In a toy quadcopter's battery box, a 6.2 g pouch cell, 17 mm wide and 25.5 mm long, lies 2.8 mm above a thin snap-on door, and something must fill that gap, stop the cell rattling and cushion it in 1 m falls while pressing on the door with no more than about 1 N. Measured from the cell's front end and centre line, the first 3.5 mm is a taped end with a small circuit that should not be pressed, and two 1 mm leads run back under the cell at 6 mm to each side. It has to come out with the cell when that is swapped; 200,000 a year.

Soft polyurethane foam does all of this except cushion a 1 m fall, in one cheap piece, cut on a steel-rule die from self-adhesive sheet and stuck to the cell.

A 4 mm sheet squeezed to 2.8 mm is compressed by 30 %, which takes up play and leaves travel for small knocks. The area sets the force: 10 x 16 mm is 160 mm², so 1 N on the door means a foam pressure of only 6 kPa, and the grade has to be a soft one.

Foam that soft can't stop the cell in a 1 m fall. The 6.2 g cell then brings 61 mJ, and to stop it within even the whole 2.8 mm takes 22 N on average, or 136 kPa, over twenty times the foam's 6 kPa. The pad packs solid and only spreads the blow over the pouch; a stiffer grade would press too hard on the door. So the frame has to take nearly all of the 61 mJ by bending on its feet. The door stands 4.4 mm off the ground, and the frame's designer is asked for 4 mm of give within that. The cell then still bears on the door with 15 N on average and, as a springy frame pushes hardest at the end of its travel, with about 30 N at the peak. The door's designer is asked for a door and catches that stay stiff and shut under those 30 N, as a door that bows tips its catch out and lets the cell go. Drops of the whole craft from 1 m must then show that the door holds; until they do, the need for 1 m falls isn't met.

The 10 mm width leaves 0.5 mm to the lead on each side. The 16 mm length fits on the pouch behind the taped end. The corners are rounded to 1.5 mm.

CAD program (OpenSCAD, mm):

```openscad
// Cell pad, not yet squeezed. The origin is the middle of its door face, 14.2 mm behind the cell's front end; +y runs to the cell's rear, +z to the cell.

$fn = 96;

pad = [10, 16, 4];
corner_r = 1.5;

module rounded_rectangle(size, r) {
    offset(r = r)
        square([size[0] - 2 * r, size[1] - 2 * r], center = true);
}

linear_extrude(height = pad[2])
    rounded_rectangle([pad[0], pad[1]], corner_r);
```
